Straps hold the pressure housings of a small underwater vehicle down in their saddles. Each one must grip its tube so that a knock along the vehicle doesn't shift it.

Datum: the tube's axis.

- Tube: 144 mm across, covered under the strap with rubber tape 25 mm wide and 1.5 mm thick, which should be squeezed to about 1.1 mm.
- Frame: a flat deck on each side, its top 12 mm above the axis.
- Bolts: one M5 on each side, 85 mm from the axis, drawn to 150 N.
- Sponge washers, 18 mm across and 3 mm thick when free, lie on the deck around the bolts.
- Grip along the tube: about 250 N for each strap with its saddle.
- Sea water, with bare hands and cables nearby.
- 450 a year.

Grip comes from bolt tension, so the bolts must pull the strap onto the tube and not onto the deck. The feet therefore stand 2 mm above the deck, on the squeezed sponge.

The arch bears on the tube over about 144°, or 2.5 rad. With 150 N in each leg it presses with about 150 × 2.5 = 375 N, and the saddle answers with at least another 300 N. At a friction of 0.37 on rubber that holds some 250 N, still to be tested.

The strap is laser-cut from 5052 sheet, which bends well and stands sea water, then rolled to an inside radius of 73.1 mm: the tube plus 1.1 mm of squeezed tape. It is 26 mm wide, to cover the tape, and 2.5 mm thick. The bolt pulls about 13 mm outside the arch, so the foot's bend sees 150 × 13 / 27 mm³ = 72 MPa, well under yield. That bend has an inside radius of one thickness. The feet end in full rounds, with no corners to catch hands or cables.

The part in build123d (millimetres):

```python
"""Strap."""

from math import asin, atan2, cos, degrees, hypot, radians, sin
from build123d import *

CUT = Mode.SUBTRACT
ON = (Align.CENTER, Align.CENTER, Align.MIN)
CLEAR = {2: 2.4, 2.5: 2.9, 3: 3.4, 4: 4.5, 5: 5.5, 10: 10.2, 16: 16.2}
SIDES = (1, -1)  # port, starboard


def polar(r, angle):
    return r * cos(radians(angle)), r * sin(radians(angle))


RAIL_T = 3
BOLT_X = 85
DECK_Z = 9
DECK_TOP = DECK_Z + RAIL_T
STRAP_W = 26
STRAP_T = 2.5
STRAP_TIP = 98
STRAP_FLAT = 3
SEAT_R = 73.1
TAKE_UP = 2
STRAP_Z = DECK_TOP + TAKE_UP


def drum(d, z0, z1, mode=Mode.ADD, at=((0, 0),)):
    """Upright cylinders from z0 to z1 in the part that is being built."""
    with Locations(*[(x, y, z0) for x, y in at]):
        Cylinder(d / 2, z1 - z0, align=ON, mode=mode)


STRAP_REACH = SEAT_R + 2 * STRAP_T
STRAP_ANGLE = degrees(asin((STRAP_Z + 2 * STRAP_T) / hypot(STRAP_REACH, STRAP_FLAT)) + atan2(STRAP_FLAT, STRAP_REACH))
STRAP_HEEL = polar(STRAP_REACH, STRAP_ANGLE)[0] + STRAP_FLAT * sin(radians(STRAP_ANGLE))

down = Vector(*polar(STRAP_FLAT, STRAP_ANGLE - 90))
with BuildPart() as part:
    with BuildSketch(Plane.XZ):
        with BuildLine():
            for r, z, bend in ((SEAT_R, STRAP_Z, 2 * STRAP_T), (SEAT_R + STRAP_T, STRAP_Z + STRAP_T, STRAP_T)):
                end = Vector(*polar(r, STRAP_ANGLE))
                ThreePointArc(end, (0, r), (-end.X, end.Y))
                for s in SIDES:
                    knee_at = (s * (end + down).X, (end + down).Y)
                    Line((s * end.X, end.Y), knee_at)
                    RadiusArc(knee_at, (s * STRAP_HEEL, z), -s * bend)
                    Line((s * STRAP_HEEL, z), (s * STRAP_TIP, z))
            for s in SIDES:
                Line((s * STRAP_TIP, STRAP_Z), (s * STRAP_TIP, STRAP_Z + STRAP_T))
        make_face()
    extrude(amount=STRAP_W / 2, both=True)
    with BuildSketch():
        SlotOverall(2 * STRAP_TIP, STRAP_W)
    extrude(amount=2 * SEAT_R, mode=Mode.INTERSECT)
    drum(CLEAR[5], STRAP_Z, STRAP_Z + STRAP_T, CUT, [(s * BOLT_X, 0) for s in SIDES])

result = part.part
```
